If the limit switches of a solar generator's turning mast fail, a fixed stop must keep it from winding up its cables. A flag 24 mm wide and 12 mm thick swings with the mast, reaching out to a radius of 105 mm, and its underside passes 11 mm above a fixed plate. The stop stands on that plate at a radius of 88 mm, over an 11 mm hole. The plate is 3 mm thick, with an M10 thread 18 mm deep in the housing beneath. A disc of 74 mm radius turns just inside and must not be touched. The stalled drive gives 900 N m, or about 10 kN at the stop. It sits inside a vented steel box that stands outdoors, and 20 are needed a year.

The flag strikes between 11 and 23 mm above the plate, so a bare screw would take the blow on its thread. I put a sleeve round an M10 x 40 cap screw of class 12.9 and clamp it to the plate.

At 24 mm long it covers the flag's whole thickness and leaves 13 mm of screw in the housing. The outside is 19 mm, which keeps 4.5 mm from the turning disc. The bore is 11 mm, a clearance fit for the screw.

10 kN at mid-flag, 17 mm up, bends the foot with 170 N m. The sleeve alone would see about 290 MPa. The clamp load comes on top: the fully tightened screw pulls with about 50 kN, or 265 MPa over the sleeve's 188 mm². That makes about 555 MPa at the pressed edge of the foot. S235 would yield, and so would C45, which bears 430 MPa even when quenched and tempered. So the sleeve is 42CrMo4, which yields at 750 MPa: it is turned from bar that is bought quenched and tempered, and zinc plated. The plate may still dent under that edge, so the stop must be proved by stalling the drive against it, and the screw checked for tightness afterwards. The upper outside edge has a 1 mm chamfer, which starts just above the flag.

CAD program (CadQuery, mm):

```python
"""Stop sleeve, of 42CrMo4 bar, quenched and tempered; zinc plated."""

import cadquery as cq

CLEAR = {3: 3.4, 4: 4.5, 5: 5.5, 6: 6.6, 8: 9, 10: 11, 12: 13.5}
STOP_SLEEVE_D, STOP_SLEEVE_L = 19, 24

result = (
    cq.Workplane("XY")
    .circle(STOP_SLEEVE_D / 2)
    .circle(CLEAR[10] / 2)
    .extrude(STOP_SLEEVE_L)
    .faces(">Z")
    .edges(cq.selectors.RadiusNthSelector(-1))
    .chamfer(1)
)
```
